The rotating cap of a 14 mm drone motor joins shaft, magnet ring and propeller. Heights are from the motor's mounting face.

1. Shaft: a collar 2.03 in diameter from height 6.4 to 7.7, with a stop 2.7 across just below it.
2. Steel ring: 12.7 inside, 14 outside, top edge at 6.0. It is bonded on and must run true.
3. Twelve magnets, 2.5 wide, 0.65 thick and 3 high, are bonded inside the ring with their tops at 5.5. They must be evenly spaced without a jig.
4. Stator below: coils up to height 6.1 within radius 5.1; core of radius 5.5 up to 5.8.
5. Propeller: stands at height 8.0, and may be held by two M2 screws 5 apart.
6. Peak torque 7 mN m; 35,000 rpm in flight, up to 63,000 unloaded on a fully charged pack of 8.4 V.
7. Warm air from the coils must get out.
8. We need 12,000 each year.

Everything here must run true to the shaft, so bore, recess and spigot are turned in one chucking. 6061 keeps the rotor light, and it is not magnetic.

The bore is 2.0 mm, a press fit on the collar. The underside at 6.4 lands on the shaft's stop and clears the coils by 0.3 mm. The spigot is 12.67 mm in diameter, 0.03 mm less than the ring's bore, which leaves room for adhesive. The ring slides 1.7 mm over it, up to a rim at height 6.0.

Twelve pockets, 2.55 mm wide and 1.2 mm deep, cut the spigot into fingers. Each magnet is pushed into its pocket, which sets both spacing and height. At speed the magnets press outward on the steel ring, so the fingers do not hold them.

The top slopes up to a flat at 8.0 for the propeller, with two M2 threads. Six half-moon vents let the air out. Each lies in a round scoop that opens to the rim. Vents, threads and pockets are milled after turning, and the part is anodised.

CAD program (CadQuery, mm):

```python
"""Bell top."""

import cadquery as cq

M2 = 2
ROUTER_R = 0.8  # rounds the corners of the vents
MOTOR_R = 7
LEAD_IN = 0.1
RING_TOP = 6
RING_IN = 6.35
POLES = 12
MAGNET_T = 0.65
MAGNET_W = 2.5
MAGNET_Z = 2.5
MAGNET_H = 3
SPIGOT_IN, SPIGOT_PLAY, BELL_CEILING = 5.8, 0.03, 6.4
MAGNET_TOP, POCKET_H, POCKET_PLAY = MAGNET_Z + MAGNET_H, 1.2, 0.05  # a pocket in the bell's spigot for each magnet
SPIGOT_Z = MAGNET_TOP - POCKET_H
RIM_TOP, RIM_CHAMFER, BELL_TOP, BELL_FLAT_R = 6.3, 0.4, 8, 3.9
BELL_VENTS, BELL_VENT_D, BELL_VENT_OUT, PROP_SCREW_R = 6, 4.6, 5.8, 2.5
SCOOP_Z = RIM_TOP + RIM_CHAMFER  # each vent lies in a round scoop that opens to the rim
COLLAR_D = 2  # the bell's bore, 0.03 less than the shaft's collar


def bell_vents():
    """The half-moon vents of the bell."""
    vent = (
        cq.Sketch()
        .circle(BELL_VENT_OUT)
        .push([(0, BELL_VENT_OUT)])
        .circle(BELL_VENT_D / 2, mode="i")
        .reset()
        .vertices()
        .fillet(ROUTER_R)
        .reset()
    )
    return [vent.moved(cq.Location((0, 0, 0), (0, 0, 1), 360 / BELL_VENTS * k)) for k in range(BELL_VENTS)]


bore, spigot, c = COLLAR_D / 2, RING_IN - SPIGOT_PLAY / 2, LEAD_IN
bell = (
    cq.Workplane("XZ")
    .polyline([
        (bore, BELL_CEILING + c), (bore + c, BELL_CEILING), (SPIGOT_IN, BELL_CEILING), (SPIGOT_IN, SPIGOT_Z), (spigot - 2 * c, SPIGOT_Z),
        (spigot, SPIGOT_Z + 2 * c), (spigot, RING_TOP), (MOTOR_R, RING_TOP), (MOTOR_R, RIM_TOP), (MOTOR_R - RIM_CHAMFER, SCOOP_Z),
        (BELL_FLAT_R, BELL_TOP), (bore, BELL_TOP),
    ])
    .close()
    .revolve(360, (0, 0), (0, 1))
)

vents = cq.Workplane("XY").placeSketch(*bell_vents()).extrude(BELL_TOP)
screw_holes = cq.Workplane("XY").polarArray(PROP_SCREW_R, 0, 360, 2).circle(M2 / 2).extrude(BELL_TOP)
scoops = (
    cq.Workplane("XY", origin=(0, 0, SCOOP_Z))
    .polarArray(BELL_VENT_OUT, 90, 360, BELL_VENTS)
    .circle(BELL_VENT_D / 2)
    .extrude(BELL_TOP - SCOOP_Z)
)
pockets = (
    cq.Workplane("XY", origin=(0, 0, SPIGOT_Z))
    .polarArray(RING_IN, 0, 360, POLES)
    .rect(3 * MAGNET_T, MAGNET_W + POCKET_PLAY)
    .extrude(POCKET_H)
)

result = bell.cut(vents).cut(screw_holes).cut(scoops).cut(pockets)
```
